- Covers the mains terminals on the side of a pump's heater casing, where water may drip from above.
- Datum: the casing's vertical axis and underside. The casing is a steel drum, 200 across.
- An L-shaped panel carries the mains inlet and closes the space below. It is 53.8 wide and reaches from 3 to 50 up; its outer face is 133 from the axis. The inlet's rim stands 3 proud of it.
- The cord's plug goes in from outside, level.
- Above: a water cock, its underside 61.7 up. Its handle swings past one side, 33 from the middle plane.
- The box may run near 110 °C and takes knocks from the plug.
- Fixed permanently to drum and panel; 400 a year.

The panel already closes the front and the bottom, so the hood needs only a top and two sides. That is one strip of 2 mm DC01 steel, laser cut and bent twice into a U, with no seam on top for drips to find.

Inside it is 54 wide, which gives the panel 0.1 a side for welding. Outside it is 58 wide and 49 high. Standing 3 above the datum, it ends 9.7 below the cock, and the handle passes 4 clear of its side.

The mouth lies 143 from the axis, 10 beyond the panel's face, so it shelters the inlet's rim and the joint with the plug.

At the drum, the top's edge is cut to a 100 mm radius and fits the curve. The sides are cut square and stop 0.5 to 1.1 mm short of the drum, a gap that the weld fills. The bends have a 2 mm inside radius.

CAD program (CadQuery, mm):

```python
"""Box hood. x and y run from the casing's axis; z = 0 is the hood's own underside, 3 above the casing's."""

from math import sqrt
import cadquery as cq

SHEET_T = 2
CASING_D = 200
BOX_X = 143
BOX_W = 58
BOX_H = 49
BOX_BEND = 2
HOOD_FLAT = BOX_W / 2 - SHEET_T - BOX_BEND
HOOD_ROOT = sqrt((CASING_D / 2) ** 2 - HOOD_FLAT ** 2)


def bent_block(width, height, radius):
    return (
        cq.Workplane("XY", origin=(HOOD_ROOT, 0, 0))
        .box(BOX_X - HOOD_ROOT, width, height, centered=(False, True, False))
        .edges("|X and >Z")
        .fillet(radius)
    )


hood = (
    bent_block(BOX_W, BOX_H, BOX_BEND + SHEET_T)
    .cut(bent_block(BOX_W - 2 * SHEET_T, BOX_H - SHEET_T, BOX_BEND))
    .cut(cq.Workplane("XY").circle(CASING_D / 2).extrude(BOX_H))
)

result = hood
```
